- Lower half of a toy robot's head. Datum: robot's centre at table level, front at −y, z up.
- Upper half: meets it at z 125.5, where the outline is 112 wide and runs from a flat face at y −37.3 back to y 49. Its screw seats are at z 136, at (±15, −26.5) and (±20, 36.5), for 2.2 mm screws from below.
- Neck: 68.7 across, top at z 100. Four 2.9 mm screws rise through it to z 107, on a 22 mm radius at 45°; a peg 2.8 thick and 1.6 high stands at (0, 22).
- A cable plug must pass the middle, through 37 x 14.
- Face window: round-ended, 98 x 43, with a flange 101.4 x 46.4 x 1.3 whose front is at y −34.95.
- Side grilles: 34.2 across, flanges 38, centred on y 0. Grilles and window are centred on z 125.5.
- Children carry the 0.49 kg robot by its head.
- Yearly need: 60,000.

Window and grilles are all centred on the joint, so their openings become notches, open at the top. The pieces drop in, and the upper half traps them. Short 1.2 mm ribs stand behind their flanges, so nothing there needs a screw.

The shell is ABS, moulded with a 2 mm wall and drawn straight up. A lip 1.8 mm high at the joint locates the upper half. Screw tubes rise past the joint to z 136, with the heads sunk in wells at z 134. The front pair opens inside the neck's circle and is hidden once the neck is on.

The neck enters a round pocket, 69.7 mm across at its floor. Four bosses above that floor give its screws about 7 mm of thread, which carries the robot when it is lifted by the head. A 3.1 mm hole takes the peg, so the head can go on only one way round.

The model, in FreeCAD:

```python
"""Lower head."""

import math
import FreeCAD as App
import Part
from FreeCAD import Vector

WALL = 2
RIB = 1.2
DRAFT = 0.7  # on walls that look upright
GAP = 0.15  # round a piece that lies in an opening
CLEAR_S = 2.5
PILOT_L = 2.3
BOSS_L = 5.8
SINK_D, TUBE_D = 4.8, 7.2  # screw wells of the shells, at their narrow end
TOP_T = 1.8
NECK_D = 69
NECK_TOP = 100
NECK_SCREW_R, NECK_SLOT = 22, (37, 14, 4)  # the slot passes the plug of the head's harness
HEAD_Z, HEAD_SPINE, HEAD_R = 125.5, 55, 28.6
HEAD_FLANK_R, HEAD_FLANK_TURN, HEAD_END_R = 520, 3, 22.5
FACE_Y = -37.3
HEAD_SCREWS = [(side * x, y) for x, y in ((15, -26.5), (20, 36.5)) for side in (1, -1)]
HEAD_SCREW_Z = 134
LIP_H = 1.8
VISOR_R = 21.5
GRILLE_R = 17.2
FACE = App.Placement(Vector(0, 0, HEAD_Z), App.Rotation(Vector(1, 0, 0), 90))  # through the head's middle, looking forward
NECK_SCREWS = [(NECK_SCREW_R * math.cos(math.radians(a)), NECK_SCREW_R * math.sin(math.radians(a))) for a in (45, 135, 225, 315)]


def lean(height, draft=DRAFT):
    return abs(height) * math.tan(math.radians(draft))


def contour(start, heading, steps, inset=0):
    """A smooth profile in the XZ plane: each step is a length, or (radius, degrees) to the left. inset moves all of it to the left."""
    way = lambda a: Vector(math.cos(math.radians(a)), 0, math.sin(math.radians(a)))
    at, edges = Vector(start[0], 0, start[1]), []
    for step in steps:
        if isinstance(step, tuple):
            radius, turn = step
            centre = at + way(heading + 90) * radius
            points = [centre + way(heading - 90 + turn * k) * (radius - inset) for k in (0, 0.5, 1)]
            edges.append(Part.Arc(*points).toShape())
            at, heading = centre + way(heading - 90 + turn) * radius, heading + turn
        else:
            first = at + way(heading + 90) * inset
            edges.append(Part.LineSegment(first, first + way(heading) * step).toShape())
            at = at + way(heading) * step
    return edges


def stadium(spine, radius, z):
    x, r = spine / 2, radius
    return Part.Face(Part.Wire([
        Part.LineSegment(Vector(-x, -r, z), Vector(x, -r, z)).toShape(),
        Part.Arc(Vector(x, -r, z), Vector(x + r, 0, z), Vector(x, r, z)).toShape(),
        Part.LineSegment(Vector(x, r, z), Vector(-x, r, z)).toShape(),
        Part.Arc(Vector(-x, r, z), Vector(-x - r, 0, z), Vector(-x, -r, z)).toShape(),
    ]))


def swept(spine, radius, profile):
    """The solid that a profile (x outward from the outline, z up) gives when it runs round a stadium."""
    origin, up = Vector(0, 0, 0), Vector(0, 0, 1)
    end = Vector(spine / 2, 0, 0)
    faces = []
    for edge in profile:
        part = edge.translated(Vector(radius, 0, 0)).rotated(origin, up, -90).translated(end)
        for face in (part.extrude(Vector(-spine, 0, 0)), part.revolve(end, up, 180)):
            faces += [face, face.rotated(origin, up, 180)]
    first = profile[0].valueAt(profile[0].FirstParameter)
    last = profile[-1].valueAt(profile[-1].LastParameter)
    faces += [stadium(spine, radius + p.x, p.z) for p in (first, last)]
    return Part.Solid(Part.Shell(faces))


def slab(x=(-200, 200), y=(-200, 200), z=(-200, 300)):
    return Part.makeBox(x[1] - x[0], y[1] - y[0], z[1] - z[0], Vector(x[0], y[0], z[0]))


def post(at, root, tip, d, draft=DRAFT):
    """A drafted boss or core pin up along z; d is its diameter at the tip."""
    base = Vector(at[0], at[1], root)
    if not draft:
        return Part.makeCylinder(d / 2, tip - root, base)
    return Part.makeCone(d / 2 + lean(tip - root, draft), d / 2, tip - root, base)


def pilot(at, mouth, end, d):
    """A drafted hole for a thread-forming screw, with a lead-in; d is its diameter half way down."""
    half = lean(end - mouth, 0.6)
    return post(at, mouth, end, d - half, 0.6).fuse(post(at, mouth, mouth + 0.3, d + half - 0.1, 45))


def rib(x, y, root, tip, draft=DRAFT):
    """A drafted rib or block along z; x and y are its spans at the tip."""
    (x0, x1), (y0, y1) = sorted(x), sorted(y)

    def ring(more, z):
        a, b, c, d = x0 - more, x1 + more, y0 - more, y1 + more
        return Part.makePolygon([Vector(a, c, z), Vector(b, c, z), Vector(b, d, z), Vector(a, d, z), Vector(a, c, z)])

    return Part.makeLoft([ring(lean(tip - root, draft), root), ring(0, tip)], True, True)


def head_skin(inset=0):
    """The head: a capsule, the same fore and aft, cut flat for the face."""
    sin, cos = (f(math.radians(HEAD_FLANK_TURN)) for f in (math.sin, math.cos))
    tail, tail_angle = 7, 6  # the back closes with a shallow cone
    a = math.radians(tail_angle)
    x = -HEAD_FLANK_R * (1 - cos) - HEAD_END_R * (cos - math.sin(a)) - tail * math.cos(a)
    z = -HEAD_FLANK_R * sin - HEAD_END_R * (math.cos(a) - sin) - tail * math.sin(a)
    steps = [tail, (HEAD_END_R, 90 - tail_angle - HEAD_FLANK_TURN), (HEAD_FLANK_R, 2 * HEAD_FLANK_TURN), (HEAD_END_R, 45)]
    capsule = swept(HEAD_SPINE, HEAD_R, contour((x, z), tail_angle, steps, inset)).transformed(FACE.toMatrix())
    y, back = FACE_Y + inset, lean(40)
    front = Part.makePolygon([
        Vector(-70, y, HEAD_Z),
        Vector(-70, y + back, HEAD_Z + 40),
        Vector(-70, y - 30, HEAD_Z + 40),
        Vector(-70, y - 30, HEAD_Z - 40),
        Vector(-70, y + back, HEAD_Z - 40),
        Vector(-70, y, HEAD_Z),
    ])
    return capsule.cut(Part.Face(front).extrude(Vector(140, 0, 0)))


def screw_well(at, head_z, through=5):
    """A well for a screw that goes in from below, with its clearance hole."""
    return post(at, head_z - 60, head_z, SINK_D, 0.55).fuse(post(at, head_z - 1, head_z + through, CLEAR_S, 0))


def neck_slot(z0, z1):
    width, depth, corner = NECK_SLOT
    block = Part.makeBox(width, depth, z1 - z0, Vector(-width / 2, -depth / 2, z0))
    return block.makeFillet(corner, [e for e in block.Edges if e.BoundBox.ZLength > 1])


def neck_well(floor, mouth, more=0):
    return post((0, 0), mouth, floor, NECK_D + 2 * (0.35 + more), 1)


def visor_opening():
    return stadium(HEAD_SPINE, VISOR_R + GAP, 33).extrude(Vector(0, 0, 37)).transformed(FACE.toMatrix())


def grille_opening(side):
    return Part.makeCylinder(GRILLE_R + GAP, 38, Vector(side * 42, 0, HEAD_Z), Vector(side, 0, 0))


def head_lip(outer, inner, front):
    """A band between two insets of the head's outline at the seam, behind y = front."""
    def band(inset):
        lower = head_skin(inset).common(slab(z=(0, HEAD_Z)))
        return max(lower.Faces, key=lambda f: f.CenterOfMass.z).extrude(Vector(0, 0, LIP_H))

    return band(outer).cut(band(inner)).cut(slab(y=(-60, front)))


core = head_skin(WALL / 2)

# the ribs that stand behind the flanges of visor and grilles
y = FACE_Y + WALL + 0.35 + 1.3 + GAP
ribs = [rib((x - RIB / 2, x + RIB / 2), (y, y + 4), HEAD_Z - 30, HEAD_Z - VISOR_R - 0.2) for x in (-22, 22)]
ribs += [
    rib((side * 40, side * 44.4), (y - RIB / 2, y + RIB / 2), HEAD_Z - 30, HEAD_Z - GRILLE_R + 0.8)
    for y in (-5, 5) for side in (1, -1)
]
ribs = Part.makeCompound(ribs).common(core)

# the wall and its openings
half = head_skin().common(slab(z=(0, HEAD_Z))).cut(head_skin(WALL))
lip = head_lip(WALL / 2 + 0.03, WALL - 0.05, -32).cut(slab(y=(-GRILLE_R - 1, GRILLE_R + 1)))
half = half.fuse(lip)
for opening in (visor_opening(), grille_opening(1), grille_opening(-1)):
    half = half.cut(opening)
half = half.fuse(ribs)

inside = neck_well(NECK_TOP + TOP_T, 90, TOP_T).multiFuse(
    [post(at, 90, HEAD_SCREW_Z + WALL, TUBE_D, 0.55) for at in HEAD_SCREWS]
    + [post(at, NECK_TOP + 1, NECK_TOP + 8.5, BOSS_L) for at in NECK_SCREWS]
).common(core)

shell = half.fuse(inside).removeSplitter()
holes = [neck_well(NECK_TOP, 90)]
holes += [neck_slot(NECK_TOP - 1, NECK_TOP + 3), post((0, NECK_SCREW_R), NECK_TOP - 1, NECK_TOP + 3, 3.1, 0)]
holes += [pilot(at, NECK_TOP, NECK_TOP + 9, PILOT_L) for at in NECK_SCREWS]
holes += [screw_well(at, HEAD_SCREW_Z) for at in HEAD_SCREWS]
for hole in holes:
    shell = shell.cut(hole)

result = shell.removeSplitter()
Part.show(result)
```
